Mud and grass should not pack round the wheel bolts of a mower, so each driven wheel gets a cover that comes off without tools other than a flat blade. Take the outer face of the wheel's 4 mm plastic web as datum. A round collar stands 26 mm out from it, its end face reaching from 45 to 48.5 mm radius. Bolt heads inside the collar rise 15 mm. The web has two opposite slots, 12 mm wide, from 38.1 to 42.3 mm radius, open behind. The cover sees sun, water and knocks from twigs. It is removed a few times a year. Yearly quantity: 400.

Two slots and a collar suggest a snap-on disc, moulded in one piece from ASA, which is tough enough to flex and stands the sun.

The disc is 96 mm across and 2.5 mm thick. Its short rim rests on the collar's end, and the disc stays 14 mm clear of the highest bolt head. Two hooks reach through the slots and catch behind the web.

Each barb overlaps the slot's edge by 0.8 mm. The hook's free length is about 30 mm and its root 3.7 mm thick, so snapping in strains it by 1.5 x 3.7 x 0.8 / 30.5² = 0.5%, which ASA bears many times. The hooks taper toward their tips, which evens out the bending and gives draft.

The barb's back is a ramp, not a square step, so the cap lets go when it is prised. Under a plain rim, though, a blade finds no way in: it sits flat on the collar's end, with only 0.1 mm of play. So the rim's lower outer edge has a notch in line with one hook, 10 mm wide, 1.5 mm high and 1.5 mm deep. The 0.9 mm of rim left behind it keeps the mud out. The barbs face outward, and the mould needs a slide behind each.

CAD program (OpenSCAD, mm):

```openscad
// Hub cap. z runs outward along the wheel's axis. The brief's datum, the web's outer face, lies at z = 330; WEB_Z is the web's inner face.

$fn = 240;

WEB_Z = 326;
CAP_HOOKS = [0, 180];
CAP_RIM = 356;
BARB_Z = WEB_Z - 0.55;  // the barb's back is a ramp of 60 degrees, which lets go when the cap is prised

// Points of an arc of radius r that rounds the corner p between a and b.
function rounded(a, p, b, r, steps = 24) =
    let (
        u = (a - p) / norm(a - p),
        v = (b - p) / norm(b - p),
        half = acos(u * v) / 2,
        c = p + (u + v) / norm(u + v) * r / sin(half),
        s = p + u * r / tan(half) - c,
        e = p + v * r / tan(half) - c,
        from = atan2(s[1], s[0]),
        to = atan2(e[1], e[0])
    )
    [for (i = [0:steps]) let (t = from + (to - from) * i / steps) c + r * [cos(t), sin(t)]];

module hook() {
    polygon([
        [38.2, 360], [43, 360], [43, CAP_RIM], [42, CAP_RIM],
        [42, BARB_Z + 0.6], [43.1, BARB_Z], [41.4, WEB_Z - 4], [39.3, WEB_Z - 4]
    ]);
}

module arm() {
    intersection() {
        rotate([90, 0, 0])
            linear_extrude(height = 14, center = true)
                hook();
        // sides taper toward the tip
        rotate([90, 0, 90])
            linear_extrude(height = 50)
                polygon([[-6.2, 360], [-5.6, WEB_Z - 4], [5.6, WEB_Z - 4], [6.2, 360]]);
    }
}

module disc() {
    rotate_extrude()
        polygon(concat(
            [[0, 361.5]],
            rounded([0, 361.5], [47.9, 361], [48, CAP_RIM], 2.5),
            [[48, CAP_RIM], [45.6, CAP_RIM], [45.4, 358.5], [0, 359]]
        ));
}

// lets a blade in under the rim, 1.5 high and 1.5 deep, in line with the first hook
module notch() {
    translate([46.5, -5, CAP_RIM - 1])
        cube([3, 10, 2.5]);
}

difference() {
    union() {
        disc();
        for (a = CAP_HOOKS)
            rotate([0, 0, a])
                arm();
    }
    notch();
}
```
